The open end of a drone's arm clamp needs a clear cap that shows its lamp at dusk and keeps rain out. The clamp's end face is the datum, with z outward along the tube's axis. The clamp has a 36 mm bore and is 48 mm across; below, a lug 16 mm wide with a 2 mm slit reaches 39 mm from the axis. M3 screws come in from both sides, 5 mm inside the face. The lamp is a round board, 29.6 mm across and 1.6 thick, that shines outward and is set in silicone; its lead comes from inside the bore. It gives off about 1 W, and the parts touching it may reach about 105 °C in hot still air. Nothing limits the room outside. Fliers need 120 a year.

Heat decides the material. Acrylic is easier to polish but bears only about 75 °C, while polycarbonate bears about 120. At 120 a year it is milled from stock and polished. Polycarbonate cracks under liquid thread locker and acid silicone, so the screws get a dry patch and the silicone is neutral-cure.

A spigot of 35.7 mm, 10 long, enters the bore with 0.3 mm of play, and a 3.2 mm cross hole takes both screws. Outside stands a 46 mm dome, 17 mm high, with an edge radius of 8. A tab 24 mm wide and 9 thick reaches 42 mm down and covers the lug with its slit.

The board goes in from behind through a 30 mm bore and stops on a ledge 1.5 mm wide at z = 4. Ten millimetres of air keep its hot front off the lens's face. That face is 3 mm thick, and three grooves 1 mm deep in it spread the light.

The model, in CadQuery:

```python
"""Lamp lens. Along z from the clamp's end; its tab points to -y."""

import math
import cadquery as cq

LEAD_IN = 0.5  # chamfer round the spigot's end
WINDOW_R = 4
WALL_T = 3
CABLE_BORE = 36
CLAMP_OUT = 48
LENS_SCREW_X = 43
LENS_D, LENS_L, LENS_EDGE, LENS_SPIGOT, LENS_BORE, LENS_SEAT, LENS_TAB = 46, 17, 8, 10, 30, 4, (9, 24, 42)
LENS_RINGS, LENS_RING, LENS_LEDGE, LENS_PLAY = (4, 8.5, 13), 1, 1.5, 0.3
YOKE_R = 4.2


def turned(*outline):
    """A half section (radius, height) revolved about Z."""
    return cq.Workplane("XZ").polyline(outline).close().revolve(360, (0, 0, 0), (0, 1, 0))


def lens_plate():
    thick, width, reach = LENS_TAB
    tab = (
        cq.Workplane("XY")
        .center(0, -reach / 2)
        .rect(width, reach)
        .extrude(thick)
        .edges("|Z")
        .fillet(WINDOW_R)
    )
    corner_y = -math.sqrt((LENS_D / 2) ** 2 - (width / 2) ** 2)
    corners = cq.selectors.BoxSelector(
        (-width / 2 - 0.1, corner_y - 0.1, 0), (width / 2 + 0.1, corner_y + 0.1, thick)
    )
    return (
        cq.Workplane("XY")
        .circle(LENS_D / 2)
        .extrude(thick)
        .union(tab)
        .edges("|Z")
        .edges(corners)
        .fillet(YOKE_R)
    )


inner = LENS_BORE / 2 - LENS_LEDGE
spigot = (
    cq.Workplane("XY")
    .circle((CABLE_BORE - LENS_PLAY) / 2)
    .extrude(-LENS_SPIGOT)
    .faces("<Z")
    .edges()
    .chamfer(LEAD_IN)
)
lens = (
    cq.Workplane("XY")
    .circle(LENS_D / 2)
    .extrude(LENS_L)
    .faces(">Z")
    .edges()
    .fillet(LENS_EDGE)
    .union(lens_plate())
    .union(spigot)
    .cut(turned((0, -LENS_SPIGOT), (LENS_BORE / 2, -LENS_SPIGOT), (LENS_BORE / 2, LENS_SEAT), (inner, LENS_SEAT), (inner, LENS_L - WALL_T), (0, LENS_L - WALL_T)))
)
for r in LENS_RINGS:  # prism rings spread the light
    lens = lens.cut(turned((r - LENS_RING, LENS_L), (r, LENS_L - LENS_RING), (r + LENS_RING, LENS_L)))
screw = (
    cq.Workplane("YZ", origin=(0, 0, LENS_SCREW_X - CLAMP_OUT))
    .circle(3.2 / 2)
    .extrude(CABLE_BORE / 2, both=True)
)

result = lens.cut(screw)
```
